- Holds two charging strips on the right side of a robotic mower, where a dock's sprung contacts meet them.
- Measure x forward from the drive axle, y from the centreline (right is negative), z up from the lawn, in mm.
- Strips: L-shaped brass, 28 long and 30 deep, centred at x 216 and 296. Their flat legs' upper faces lie at z 156; their contact legs rise 6 mm, with their inner faces at y −218.8. Each has a 3.9 hole at y −204, and a 2.4 lead soldered in at y −193.
- Mounting face: the underside of a ledge at z 169, with 3.9 holes at (238, −171) and (274, −170). 3.5 screws from below pass through them into the side cover's bosses. The ledge ends at y −176.7.
- The side cover's opening runs from x 191 to 323 at that height, and is wider below. Its top edge is at z 173.
- The leads leave toward the rear.
- Each dock contact presses inward with 10 N. 28 V, 7 A, rain and sun.
- 20,000 a year.

The holder insulates two live strips outdoors and keeps them in line with the dock. ASA insulates, weathers well and moulds in the visible colour.

A hollow bar 120 mm long lies against the ledge from x 196 to 316. Two noses grow out of it to y −218, so each strip's contact leg has plastic 0.8 mm behind it when the dock pushes. The noses are up to 36 mm wide, which covers the 28 mm strips.

The walls are 2 mm thick and the underside is open. That lets the mould open straight, and gives the leads a covered channel to run in. A slot through the bar's rear end lets them out.

Each strip is held by one screw from below, in a boss that ends at z 156 and so sets the strip's height. Two clearance holes in the 2 mm top match those in the ledge.

The part in build123d (millimetres):

```python
"""Contact holder."""

import math
from build123d import *

SHELL = 3
DRAFT, SHUT_OFF = 1, 5  # on walls, and on edges along which the halves of a mould meet
COVER_FILLET = 1
BOSS_M, PILOT_M, CLEAR_M = 7.5, 2.85, 3.9  # 3.5 screws
SIDES = (-1, 1)  # right, left


def paired(places):
    """Each place and its twin on the other side."""
    return [(x, side * y) for x, y in places for side in (SIDES if y else (1,))]


def oblong(x0, x1, y0, y1, r=0):
    return [(x0, y0, r), (x1, y0, r), (x1, y1, r), (x0, y1, r)]


LEDGE_Z = 172
ARM_SCREWS = paired([(178, 172.5), (238, 171), (274, 170)])
CONTACTS_X, CONTACT_Y, CONTACT_Z = (216, 296), -218, 156
STRIP_HOLE = 14


def lean(height, angle=DRAFT):
    return abs(height) * math.tan(math.radians(angle))


def outline(corners, inset=0):
    """A closed wire through corners (x, y) or (x, y, radius), set in by inset."""
    if sum(a[0] * b[1] - b[0] * a[1] for a, b in zip(corners, corners[1:] + corners[:1])) < 0:
        corners = corners[::-1]
    points, bends = [Vector(*c[:2]) for c in corners], []
    for k, p in enumerate(points):
        a, b = (p - points[k - 1]).normalized(), (points[(k + 1) % len(points)] - p).normalized()
        turn = math.atan2(a.cross(b).Z, a.dot(b))
        inward = Vector(-a.Y - b.Y, a.X + b.X).normalized()
        p += inward * inset / math.cos(turn / 2)
        if len(corners[k]) > 2 and corners[k][2]:
            r = max(corners[k][2] - math.copysign(1, turn) * inset, 0.5)
            run = r * abs(math.tan(turn / 2))
            bends.append((p - a * run, p + inward * math.copysign(r / math.cos(turn / 2) - r, turn), p + b * run))
        else:
            bends.append((p,))
    edges = []
    for bend, following in zip(bends, bends[1:] + bends[:1]):
        edges += [Edge.make_three_point_arc(*bend)] if len(bend) > 1 else []
        edges.append(Edge.make_line(bend[-1], following[0]))
    return Wire(edges)


def stepped(corners, levels, plane=Plane.XY):
    """A ruled loft of one outline through levels (inset, height)."""
    return Solid.make_loft([plane.offset(z) * outline(corners, inset) for inset, z in levels], ruled=True)


def drafted(corners, z0, z1, inset=0, angle=DRAFT, plane=Plane.XY):
    """An extrusion that narrows from z0 toward z1."""
    return stepped(corners, [(inset, z0), (inset + lean(z1 - z0, angle), z1)], plane)


def rod(at, z0, z1, d, plane=Plane.XY):
    return plane.location * Pos(*at, min(z0, z1)) * Solid.make_cylinder(d / 2, abs(z1 - z0))


def post(at, z0, z1, d, angle=0.7, plane=Plane.XY):
    """A round boss from its root z0 to its tip z1, where it is d across."""
    radii = (d / 2 + lean(z1 - z0, angle), d / 2)
    return plane.location * Pos(*at, min(z0, z1)) * Solid.make_cone(*(radii if z1 > z0 else radii[::-1]), abs(z1 - z0))


def cored(at, mouth, end, d, plane=Plane.XY):
    """A moulded hole that is d across at its mouth and narrows toward its end."""
    return post(at, mouth, end, d - 2 * lean(end - mouth, 0.6), 0.6, plane)


def boss(at, z0, z1, d=BOSS_M, pilot=PILOT_M):
    """A screw boss from its root z0 to its tip z1."""
    return post(at, z0, z1, d) - cored(at, z1, z0, pilot)


def holes(places, z0, z1, d):
    return [rod(at, z0, z1, d) for at in places]


def joined(*shapes):
    return shapes[0].fuse(*shapes[1:]).solid()


def sharp_edges(body, inside=True):
    """The edges along which its faces turn through more than 50 degrees: its inside corners, or its outside ones."""
    normals = {}
    for face in body.faces():
        for edge in face.edges():
            normals.setdefault(edge, []).append(face.normal_at(edge @ 0.5))
    sharp = {edge: pair[0] - pair[1] for edge, pair in normals.items() if len(pair) == 2 and pair[0].get_angle(pair[1]) > 50}
    return ShapeList(edge for edge, across in sharp.items() if body.is_inside(edge @ 0.5 + across * 0.1) == inside)


def eased(room, cover, radius=COVER_FILLET, longer=0):
    """The hollow of a cover with its level and its longer corners rounded, so that the walls round it meet without a notch."""
    sharp = sharp_edges(room.solid(), inside=False)
    corners = [edge for edge in sharp if (edge.length > longer or edge in sharp.filter_by(Plane.XY)) and cover.is_inside(edge @ 0.5)]
    return room.solid().fillet(radius, corners)


def holder_screws():
    return [at for at in ARM_SCREWS if at[1] < 0 and at[0] > CONTACTS_X[0]]


def strip_screws():
    return [(x, CONTACT_Y + STRIP_HOLE) for x in CONTACTS_X]


top = LEDGE_Z - SHELL

def body(wall):
    bar = drafted(oblong(CONTACTS_X[0] - 20, CONTACTS_X[1] + 20, -193, -163, 3), CONTACT_Z - wall, top - wall, wall, 2)
    noses = []
    for x in CONTACTS_X:
        root = stepped(oblong(x - 18, x + 18, CONTACT_Y + 11, -180, 6), [(wall, CONTACT_Z - wall), (wall + 0.5, top - 3 - wall / 2), (3.5 + wall / 2, top + 1 - wall)])
        tip = stepped(oblong(x - 17, x + 17, CONTACT_Y, -185, 3), [(wall, CONTACT_Z - wall), (wall + 0.1, CONTACT_Z + 7 - wall / 2), (2.5 + wall / 2, CONTACT_Z + 9.5 - wall)])
        noses += [root, tip]
    return joined(bar, *noses)

with BuildPart() as holder:
    add(body(0))
    add(eased(body(2), holder.solid()).cut(*(boss(at, top, CONTACT_Z) for at in strip_screws())), mode=Mode.SUBTRACT)
    add(holes(holder_screws(), top - 2, top, CLEAR_M), mode=Mode.SUBTRACT)
    add(drafted(oblong(CONTACTS_X[0] - 23, CONTACTS_X[0] - 16, -187, -176), CONTACT_Z, top - 2.5, -0.7, SHUT_OFF), mode=Mode.SUBTRACT)  # for the leads

result = holder.part
```
